- Seals a three-core lead where it leaves a small servo case, and eases its bend outside.
- Datum: the lead's centre line at the case's outer face; x outward, z up.
- Lead: three cores of 1.3 mm side by side, touching.
- It sits in a notch in a 1.25 mm wall, 5.4 mm wide, from z = -2.7 to 1.2. The notch is open below until a cover closes it at z = -2.7. Below z = -0.7 the wall is only 1.15 mm thick, and behind it the cover's lip stands up to z = -1.65, from x = -1.2 to -2.1.
- A 0.7 mm sealing cord crosses under the notch in a groove 0.83 wide and 0.52 high, starting 0.32 mm inside the outer face. It must not be interrupted.
- Inside, a circuit board ends at x = -2.35.
- Outside, at most 4 mm may stand out, as the case is threaded through a tight opening.
- Water splash, dust, vibration, some grease.
- 20,000 a year.

Three things have to seal at once: cores, notch and cord. NBR stands the grease and moulds to this small shape.

The body is made larger than its notch, 4.3 mm high for 3.9 and 5.6 wide for 5.4, so closing the cover squeezes it by about 9% in height. The passage has three lobes of 1.15 mm for the 1.3 mm cores, joined by a slot 0.5 mm high, and grips each core nearly all round. A step under the body continues the cord's groove, so the cord runs through unbroken.

A flange 0.9 mm thick inside the wall and the wider foot of the nose outside keep the bush from sliding either way. The flange stops 0.2 mm short of the board and 0.15 mm above the cover's lip. The nose stands out 3.5 mm and tapers from 6.8 x 4.3 to 5.6 x 2.8 mm, so the lead bends less sharply at the wall.

The mould parts at the lead's centre line, and a slide forms the passage.

The part in build123d (millimetres):

```python
"""Cable bush. As moulded, larger than its notch, where the cover squeezes it. Its origin is on the lead's centre line, at the case's outer face."""

from build123d import *

CASE_W = 20.0
HEAD_PROUD = 0.5
COVER_H = 2.7
LOWER_SEAM = HEAD_PROUD + COVER_H
MOUTH_WALL = 1.15
MOUTH_DEPTH = 2.0
REBATE_W = 0.83
REBATE_DEPTH = 0.52
MIDDLE_WALL = 1.25
BOARD_T = 0.8
BOARD_Z = LOWER_SEAM + MOUTH_DEPTH - BOARD_T
CORE_D, LEAD_Z = 1.3, 5.9
NOTCH_W, NOTCH_H, GRIP_SQUEEZE, GRIP_BORE, GRIP_WAIST = 5.4, 3.9, 0.2, 1.15, 0.5
GRIP_FLANGE_T, GRIP_W, GRIP_H, NOSE_L, NOSE_W, NOSE_H, GRIP_R = 0.9, 6.8, 4.3, 3.5, 5.6, 2.8, 0.8


def lead_way():
    """The bush's passage, across X: three lobes that grip and seal the cores"""
    with BuildSketch() as sketch:
        with GridLocations(CORE_D, 0, 3, 1):
            Circle(GRIP_BORE / 2)
        Rectangle(2 * CORE_D, GRIP_WAIST)
    return sketch.sketch


seam, flange_foot, way = LOWER_SEAM - LEAD_Z, BOARD_Z - LEAD_Z, lead_way()
foot, top, flange_top = seam - GRIP_SQUEEZE, seam + NOTCH_H + GRIP_SQUEEZE, seam + GRIP_H
with BuildPart() as part:
    with BuildSketch(Plane.YZ):
        with Locations((0, seam + GRIP_H / 2)):
            RectangleRounded(GRIP_W, GRIP_H, GRIP_R)
    with BuildSketch(Plane.YZ.offset(NOSE_L)):
        RectangleRounded(NOSE_W, NOSE_H, GRIP_R)
    loft()
    with BuildSketch(Plane.XZ):
        Polygon((0, foot), (0, top), (-MIDDLE_WALL, top), (-MIDDLE_WALL, flange_foot), (-MOUTH_WALL, flange_foot), (-MOUTH_WALL, foot + REBATE_DEPTH),
                (REBATE_W - MOUTH_WALL, foot + REBATE_DEPTH), (REBATE_W - MOUTH_WALL, foot), align=None)
    extrude(amount=(NOTCH_W + GRIP_SQUEEZE) / 2, both=True)
    with BuildSketch(Plane.YZ.offset(-MIDDLE_WALL)):
        with Locations((0, (flange_foot + flange_top) / 2)):
            RectangleRounded(GRIP_W, flange_top - flange_foot, GRIP_R / 2)
    extrude(amount=-GRIP_FLANGE_T)
    with BuildSketch(Plane.YZ):
        add(way)
    extrude(amount=CASE_W, both=True, mode=Mode.SUBTRACT)

result = part.part
```
